- Raised centre strip on a robot mower's hood, ahead of the keypad lid. It holds the stop cap and lid pivots in place and carries two rain pins.
- Datum: rear axle, x forward, y left, z up from the lawn, in mm.
- Hood's centre line: z 244 at x 3, 238 at 74, 218 at 169, 191 at 259.
- Six seats in the hood, each at the foot of a 9 mm round well and with a 3.9 hole open from inside: (33, ±62, 233), (75, ±39, 230), (214, ±22, 195).
- Lid: front edge at x 11.3; 5 mm pivot pins at x 24, z 243.5, y ±51 to ±57.7, in seats open at the top.
- Stop cap at x 67: 44.2 across, with a 49 flange pushed up by 5 N. It must stop at z 233 and move down 6. The hood has a round well for it, 52 across at its floor, z 217.
- Rain pins, M3, at (162, ±4.5), standing at z 223; the hood below them has a well, x 151.5 to 181 and y ±12.5, with its floor at z 215.5. Water must drain.
- Outdoors, in sun and rain. 4,000 a year.

The panel is seen from above and stands in the sun, so it is ASA, injection moulded with a 2.2 mm wall. Everything on it draws up or down, and the mould needs no slide.

It stands 5.5 mm above the hood, rising to 8 mm at the rain pins. Six 7 mm bosses reach down to the hood's seats and take thread-forming screws from inside, so no screw head shows. Two lugs with half-round seats close over the lid's pins and trap them.

The stop cap runs in a bore that is 44.8 mm at its foot, which leaves about 0.3 mm a side there. The end of its sleeve, at z 233, stops the flange. A raised collar rings the bore.

The rain pins stand in a pocket 18.5 x 17 mm. Two feet carry its floor down to the hood, so that tightening the pins doesn't bend it. A 3 mm hole at x 171 drains it.

The model, in CadQuery:

```python
"""Top panel."""

import math
import cadquery as cq

TRIM_WALL = 2.2  # the panel's wall
DRAFT = 0.6  # on bosses, ribs and cored holes
PILOT = {2.9: 2.3, 3.5: 2.7, 4.2: 3.3}  # cored holes for the thread-forming screws
CENTRE_LINE = [(-138, 0, 100), (-127, 0, 161), (-99, 0, 206), (-58, 0, 232), (3, 0, 244), (74, 0, 238), (169, 0, 218), (259, 0, 191), (320, 0, 162), (348, 0, 137), (361, 0, 103), (369, 0, 52)]
HOOD_CREASE = [(-133, 132, 100), (-122, 132, 157), (-94, 132, 202), (-56, 132, 228), (3, 131, 241), (75, 126, 235), (169, 118, 215), (265, 104, 184), (315, 94, 160), (343, 89, 134), (356, 92, 102), (364, 99, 52)]
STATIONS = [(-30, a) for a in (-50, -43, -36, -28, -19, -10, 0)] + [(x, 0) for x in (5, 40, 75, 110, 145, 180, 214, 246, 275)] + [(300, a) for a in (0, 8, 16, 23, 30, 38, 47, 58)]  # (x, lean) of the section planes
STATION_Z = 25  # the section planes lean about this height
SEAM = 0.3
PANEL_WIDTH = [(-130, 77), (-30, 75), (13, 73), (56, 69), (101, 63), (153, 56), (206, 48), (280, 35)]  # (x, half width)
TROUGH_WIDTH = [(-130, 43), (13, 35), (175, 14)]
PANEL_HIGH = [(-130, 5.5), (80, 5.5), (145, 8), (180, 8), (260, 5.5)]  # (x, height above the hood)
PANEL_BEVEL, TROUGH_DEEP = 7, 1.8
PANEL_NOSE, PANEL_NOSE_Z, PANEL_NOSE_SLOPE = 260, 190.5, 20
LID_SEAM = 13.5
HINGE_X = 24
HINGE_Z = 243.5
HINGE_D = 5
BAY_Y = 54
PANEL_BOSSES = [(33, 62, 233), (75, 39, 230), (214, 22, 195)]  # at the lid's pivots, the stop cap and the nose
STOP_X = 67
STOP_D = 44
STOP_TILT = 7.5
COLLAR_Z, COLLAR_HIGH, COLLAR_R = 242.6, 1.3, 26  # raised ring round the stop cap
STOP_FLANGE_Z = 233
RAIN_X, RAIN_Y, RAIN_WELL, RAIN_CORNER, RAIN_FLOOR = 162, 4.5, (155.5, 174, 8.5), 6, 223  # the pocket at the trough's end: rear, front, half width
RAIN_SEAT = 215.5
RAIN_FOOT = 6.6
DRAIN_X, DRAIN_D = 171, 3


def tan(degrees):
    return math.tan(math.radians(degrees))


def both_sides(places):
    return [(x, side * y, *rest) for x, y, *rest in places for side in (1, -1)]


def along(table, x):
    """The value of a table of (x, value) rows at x."""
    (x0, v0), (x1, v1) = next(((a, b) for a, b in zip(table, table[1:]) if x <= b[0]), table[-2:])
    return v0 + (v1 - v0) * (x - x0) / (x1 - x0)


def outline(points, radius=0):
    wire = cq.Wire.makePolygon([cq.Vector(p) for p in points], close=True)
    return wire.fillet2D(radius, wire.Vertices()) if radius > 0 else wire


def post(places, d, z0, z1, draft=DRAFT):
    """Round bosses or cored holes: d at z0, narrowing by the draft toward z1 (widening, if that is negative)."""
    return cq.Workplane("XY", origin=(0, 0, z0)).pushPoints(places).circle(d / 2).extrude(z1 - z0, taper=draft)


def block(x0, x1, y0, y1, z0, z1, radius=0, draft=1):
    """A drafted block with round upright corners: its sizes hold at z0, as for post."""
    ends = [outline([(x0 + d, y0 + d, z), (x1 - d, y0 + d, z), (x1 - d, y1 - d, z), (x0 + d, y1 - d, z)], radius and max(radius - d, 0.3)) for z, d in ((z0, 0), (z1, abs(z1 - z0) * tan(draft)))]
    return cq.Workplane(obj=cq.Solid.makeLoft(ends, True))


def station_points():
    """For each station: its plane, and where the hood's centre line and crease pass through it, as (y, height)."""
    curves = [cq.Edge.makeSpline([cq.Vector(p) for p in row]) for row in (CENTRE_LINE, HOOD_CREASE)]
    stations = []
    for x, lean in STATIONS:
        plane, points = cq.Plane((x, 0, STATION_Z), xDir=(0, 1, 0), normal=(1, 0, -tan(lean))), []
        for curve in curves:
            low, high = curve.paramAt(0), curve.paramAt(1)
            for _ in range(24):
                middle = (low + high) / 2
                spot = curve.positionAt(middle, mode="parameter") - plane.origin
                low, high = (middle, high) if spot.dot(plane.zDir) < 0 else (low, middle)
            points.append(cq.Vector(spot.y, spot.dot(plane.yDir)))
        stations.append((plane, points))
    return stations


def hood_loft(section, until):
    """A solid along the hood; section(x, hood) gives half its outline, where hood(y) is the hood's height at y."""
    wires = []
    for plane, (centre, crease) in station_points()[1:until]:
        points = section(plane.toWorldCoords(centre).x, lambda y: centre.y - (centre.y - crease.y) * (y / crease.x) ** 2)
        wires.append(outline([plane.toWorldCoords(p) for p in points + [(-y, h) for y, h in reversed(points)]]))
    return cq.Workplane(obj=cq.Solid.makeLoft(wires))


def under_panel(lift):
    """All that lies under the panel's edge."""
    wires = []
    for plane, (centre, crease) in station_points()[:18]:
        y, edge = crease.x, crease.y + lift
        runs = [[(-y, edge), (0, 2 * (centre.y + lift) - edge), (y, edge)], [(y, edge), (y, 40)], [(y, 40), (-y, 40)], [(-y, 40), (-y, edge)]]
        wires.append(cq.Wire.assembleEdges([cq.Edge.makeBezier([plane.toWorldCoords(p) for p in run]) for run in runs]))
    return cq.Workplane(obj=cq.Solid.makeLoft(wires))


def panel_body(inset):
    """Panel and lid as one raised strip with bevelled edges, a shallow trough and a blunt nose."""

    def strip(x, hood):
        half = along(PANEL_WIDTH, x) - inset
        return [(half - PANEL_BEVEL + inset * 0.6, hood(0) + along(PANEL_HIGH, x) - inset), (half, hood(half) + 1.6 - inset * 0.4), (half + 0.4, hood(half) - 8 - inset)]

    def trough(x, hood):
        half, top = along(TROUGH_WIDTH, x) + inset / 2, hood(0) + along(PANEL_HIGH, x)
        return [(half + 6, top + 6), (half - 2, top - TROUGH_DEEP - inset)]

    def plan(back, z):
        return outline([(x - back, side * y, z) for side in (1, -1) for x, y in [(-100, 110), (-7, 38), (-1.5, 31), (0, 22)][::side]])

    slope = cq.Plane((PANEL_NOSE, 0, PANEL_NOSE_Z), xDir=(1, 0, -tan(PANEL_NOSE_SLOPE)), normal=(tan(PANEL_NOSE_SLOPE), 0, 1))
    nose = cq.Workplane("XY").box(160, 140, 60).cut(
        cq.Workplane(obj=cq.Solid.makeLoft([plan(inset - 41.5 * tan(PANEL_NOSE_SLOPE + 2), -40), plan(inset, 1.5), plan(inset + 25, 31)], True))
    )
    hollow = (
        hood_loft(trough, 13)
        .union(block(RAIN_WELL[0] - inset, RAIN_WELL[1] + 20, -RAIN_WELL[2] - inset, RAIN_WELL[2] + inset, RAIN_FLOOR - inset, 240, RAIN_CORNER + inset, -4))
        .cut(block(RAIN_WELL[1] - 2.5 + inset, 300, -60, 60, 150, 260, 0, 2))
    )
    return hood_loft(strip, 16).cut(cq.Workplane(obj=nose.val().moved(cq.Location(slope)))).cut(hollow)


def panel_and_lid():
    strip = panel_body(0).cut(panel_body(TRIM_WALL))
    # the rain well reaches down into the hood
    well = block(RAIN_WELL[0] - 3, RAIN_WELL[1] + 3.5, -RAIN_WELL[2] - 3.5, RAIN_WELL[2] + 3.5, RAIN_SEAT, 240, 0, 0)
    return strip.cut(under_panel(SEAM).cut(well))


def under_strip(features):
    """Bosses and lugs, cut off inside the strip's wall, 1.9 below its top."""
    return features.cut(hood_loft(lambda x, hood: [(90, hood(0) + 40), (90, hood(0) + along(PANEL_HIGH, x) - 1.9)], 16))


def make_top_panel():
    fittings = post([(STOP_X, 0)], STOP_D + 5, STOP_FLANGE_Z, 255, -DRAFT)
    for x, y, z in both_sides(PANEL_BOSSES):
        fittings = fittings.union(post([(x, y)], 7, z, z + 20, -DRAFT)).cut(post([(x, y)], PILOT[3.5], z, z + 20))
    for y in (BAY_Y + 0.5, -BAY_Y - 4):
        fittings = fittings.union(block(HINGE_X - 5, HINGE_X + 5, y, y + 3.5, HINGE_Z, HINGE_Z + 10, 0, -1))
    hinge_pins = cq.Workplane("XZ", origin=(HINGE_X, 0, HINGE_Z)).circle((HINGE_D + 0.4) / 2).extrude(BAY_Y + 6, both=True)
    fittings = fittings.cut(hinge_pins)

    lid = (
        cq.Workplane("XZ")
        .polyline([(-200, 100), (LID_SEAM - 2, 100), (LID_SEAM + 0.2, 260), (-200, 260)])
        .close()
        .extrude(300, both=True)
    )
    collar = (
        cq.Workplane("XZ")
        .polyline([(STOP_D / 2 - 1, -1), (COLLAR_R + 0.6, -1), (COLLAR_R - 0.6, COLLAR_HIGH - 0.4), (COLLAR_R - 1.4, COLLAR_HIGH), (STOP_D / 2 - 1, COLLAR_HIGH)])
        .close()
        .revolve(360, (0, 0, 0), (0, 1, 0))
        .rotate((0, 0, 0), (0, 1, 0), STOP_TILT + 1)
        .translate((STOP_X, 0, COLLAR_Z))
    )
    rain_feet = [(RAIN_X, RAIN_Y), (RAIN_X, -RAIN_Y)]
    return (
        panel_and_lid()
        .cut(lid)
        .union(under_strip(fittings))
        .union(collar)
        .cut(post([(STOP_X, 0)], STOP_D + 0.8, STOP_FLANGE_Z - 1, 255, -DRAFT))
        .union(post(rain_feet, RAIN_FOOT, RAIN_SEAT, RAIN_FLOOR - 1, -1))
        .cut(post(rain_feet, 3.2, RAIN_SEAT - 1, RAIN_FLOOR + 1, 0))
        # the pocket drains onto the hood's slope
        .cut(post([(DRAIN_X, 0)], DRAIN_D, RAIN_SEAT - 1, RAIN_FLOOR + 1, 0))
    )


result = make_top_panel()
```
